A cup-shaped wheel and the pinion it drives turn together in a servo, and this part is that pinion and their shared shaft. Heights count from the top face of the lower of two bronze bushes, each 2 mm long with a 2 H7 bore; the upper bush starts at 4.15, and the lower one is closed underneath. The cup's roof, from 0.1 to 1.7, brings in 0.24 N m at stall, with 36 N on its rim at -2.6; the output side is a hard steel wheel of 34 teeth, module 0.4, 20°, shift -0.4, from 2.05 to 3.85 and 9 mm away, at 34 : 11, where the tooth force is 116 N. The cup mustn't tilt, and 20,000 are needed a year.

What matters is keeping the cup square, since its rim hangs below the lower bush. So the pinion has a journal at each end, in one piece with it, and the two bear about 6 mm apart. Both are ground in one holding, to 1.99 for a small running play.

Each journal is 1.85 long, so the lower one stops 0.15 short of its bush's closed end. The upper one carries the most, about 85 N at an arm of 1 mm, which bends it with some 110 MPa.

The 11 teeth are shifted out by 0.4, which avoids undercut. Over the lowest 1.7 they are turned down to 4.72, and press into the cup's roof: the same teeth take the torque in and give it out. The body is 4.0 long and so has 0.15 of float between the bushes.

16MnCr5 with a thin case of 58 HRC gives hard flanks and journals over a tough core.

CAD program (build123d, mm):

```python
"""Second pinion. In one piece with its two journals, which hold the hat square to its meshes."""

from math import acos, cos, degrees, pi, radians, sin, tan
from typing import NamedTuple
from build123d import *

BREAK = 0.15
PRESSURE_ANGLE, BACKLASH = 20, 0.01  # each gear's teeth are cut this much thin


class Gear(NamedTuple):
    """An involute spur gear; shift is in modules."""

    module: float
    teeth: int
    shift: float
    backlash: float = BACKLASH

    def radius(self, addendum):
        return self.module * (self.teeth / 2 + self.shift + addendum)

    @property
    def tip(self):
        return self.radius(1)

    @property
    def root(self):
        return self.radius(-1.25)

    @property
    def base(self):
        return self.module * self.teeth / 2 * cos(radians(PRESSURE_ANGLE))

    @property
    def flank_foot(self):
        return max(self.base, self.radius(-0.8))

    def half_tooth(self, r):
        """Half the angle that a tooth takes at radius r, in degrees."""
        rack, roll = radians(PRESSURE_ANGLE), acos(min(1, self.base / r))
        thickness = pi / 2 + 2 * self.shift * tan(rack) - self.backlash / self.module
        return degrees(thickness / self.teeth + tan(rack) - rack - tan(roll) + roll)


SECOND_PINION = Gear(0.4, 11, 0.4)
SECOND_WHEEL_Z = 15
SECOND_PINION_Z = 18.3
SECOND_PINION_L = 4
HAT_HEIGHT = 5
SECOND_STUB = (0, SECOND_WHEEL_Z + HAT_HEIGHT - SECOND_PINION_Z)
JOURNAL_D, JOURNAL_L = 1.99, 1.85


def polar(r, angle):
    return r * cos(radians(angle)), r * sin(radians(angle))


def turned(*profile):
    """The solid that an outline of (radius, z) sweeps round the z axis."""
    with BuildPart() as solid:
        with BuildSketch(Plane.XZ):
            Polygon(*profile, align=None)
        revolve(axis=Axis.Z)
    return solid.part


def toothed(gear):
    """A gear's outline, with round roots and one tooth on +x."""
    pitch = 360 / gear.teeth
    radii = [gear.flank_foot + (gear.tip - gear.flank_foot) * step for step in (0, 0.1, 0.35, 0.65, 1)]
    rising = [polar(r, -gear.half_tooth(r)) for r in radii]
    falling = [polar(r, gear.half_tooth(r)) for r in reversed(radii)]
    with BuildLine() as tooth:
        Spline(*rising)
        ThreePointArc(rising[-1], (gear.tip, 0), falling[0])
        Spline(*falling)
        ThreePointArc(falling[-1], polar(gear.root, pitch / 2), polar(radii[0], pitch - gear.half_tooth(radii[0])))
    return Face(Wire([edge.rotate(Axis.Z, k * pitch) for k in range(gear.teeth) for edge in tooth.edges()]))


def pinion_blank(gear, length, stub):
    """Outline of a turned pinion, (radius, z) from its underside up the outside."""
    tip, crest, edge = gear.tip, gear.radius(0), gear.module / 2
    if stub is None:
        return [(tip - edge, 0), (tip, edge), (tip, length - edge), (tip - edge, length)]
    if stub[0] == 0:
        return [(crest - edge, 0), (crest, edge), (crest, stub[1]), (tip, stub[1]), (tip, length - edge), (tip - edge, length)]
    return [(tip - edge, 0), (tip, edge), (tip, stub[0]), (crest, stub[0]), (crest, length - edge), (crest - edge, length)]


def pinion(gear, length, bore=0, stub=None):
    with BuildPart() as piece:
        extrude(toothed(gear), amount=length, dir=(0, 0, 1))
        add(turned((bore / 2, 0), *pinion_blank(gear, length, stub), (bore / 2, length)), mode=Mode.INTERSECT)
    return piece.part


def pin(d, length):
    with BuildPart() as piece:
        Cylinder(d / 2, length, align=(Align.CENTER, Align.CENTER, Align.MIN))
        chamfer(piece.edges().filter_by(GeomType.CIRCLE), BREAK)
    return piece.part


with BuildPart() as shaft:
    add(pinion(SECOND_PINION, SECOND_PINION_L, stub=SECOND_STUB))
    with Locations((0, 0, -JOURNAL_L)):
        add(pin(JOURNAL_D, SECOND_PINION_L + 2 * JOURNAL_L))

result = shaft.part
```
